The brass body of a 350 A robot welding torch is live and must be covered against touch and spatter. The bent neck is brazed into the body first, so the cover has to go on afterwards. It is made as two equal pieces.

- Datum: front face of the body's 45 mm collar, distances forwards
- Body: 26 mm across, from 0 to 33 mm
- Neck in its insulating sleeve, 18 mm across, leaves at the front
- A union nut with a 40.6 mm front bore must slide over the cover from the front; tightened, it overlaps the first 3 mm
- Fitters need to hold the body with a spanner while turning the nut
- Temperatures up to 100 °C
- Two per torch, 800 a year

The cover must insulate and stay hard when hot, so I take phenolic laminate rod. It turns cleanly, and 800 pieces don't justify a mould.

Each piece is turned as a full ring and then milled down to a half shell. The joint face stops 0.05 mm short of the centre plane, and the bore is 0.05 mm larger in radius than the body. That is the room for the epoxy that joins the shells.

The outside is 40 mm across, so the nut passes with 0.3 mm all round, and the wall is about 7 mm. The shell is 37 mm long, 4 mm longer than the body. At the front it closes in to 18.4 mm round the neck's sleeve, so no brass shows at the end.

From 12 mm forwards each shell has a flat, 17 mm from the axis. Together they give a spanner 34 mm across flats and still leave about 4 mm of laminate over the brass.

The model, in CadQuery:

```python
"""Body shell, the half on the +Y side. X runs forwards along the torch's axis, and the front face of the body's collar lies at x = 255."""

import cadquery as cq

TORCH_COLLAR = 255
BODY_FRONT = 292
NECK_SLEEVE = 18
CORE_R, CORE_FRONT, SHELL_R, SHELL_FLAT, BOND = 13, 288, 20, (267, 17), 0.05

bore_r = CORE_R + BOND
neck_r = NECK_SLEEVE / 2 + 0.2

# The turned outline (x, radius), with its chamfers
profile = [
    (TORCH_COLLAR + 0.5, bore_r),
    (TORCH_COLLAR, bore_r + 0.5),
    (TORCH_COLLAR, SHELL_R - 0.3),
    (TORCH_COLLAR + 0.3, SHELL_R),
    (BODY_FRONT - 1.5, SHELL_R),
    (BODY_FRONT, SHELL_R - 1.5),
    (BODY_FRONT, neck_r),
    (CORE_FRONT + 0.5, neck_r),
    (CORE_FRONT + 0.5, bore_r),
]
body = cq.Workplane("XY").polyline(profile).close().revolve(360, (0, 0, 0), (1, 0, 0))

# The flat on the +Y side
flat = cq.Workplane("XY", origin=(SHELL_FLAT[0], SHELL_FLAT[1], 0)).box(
    BODY_FRONT + 12 - SHELL_FLAT[0], SHELL_R + 0.5 - SHELL_FLAT[1], 44, centered=(False, False, True)
)

# The other half, taken off up to the bond line
other_half = cq.Workplane("XY", origin=(TORCH_COLLAR - 4, -SHELL_R - 0.5, 0)).box(
    BODY_FRONT - TORCH_COLLAR + 8, SHELL_R + 0.5 + BOND, 48, centered=(False, False, True)
)

result = body.cut(flat).cut(other_half)
```
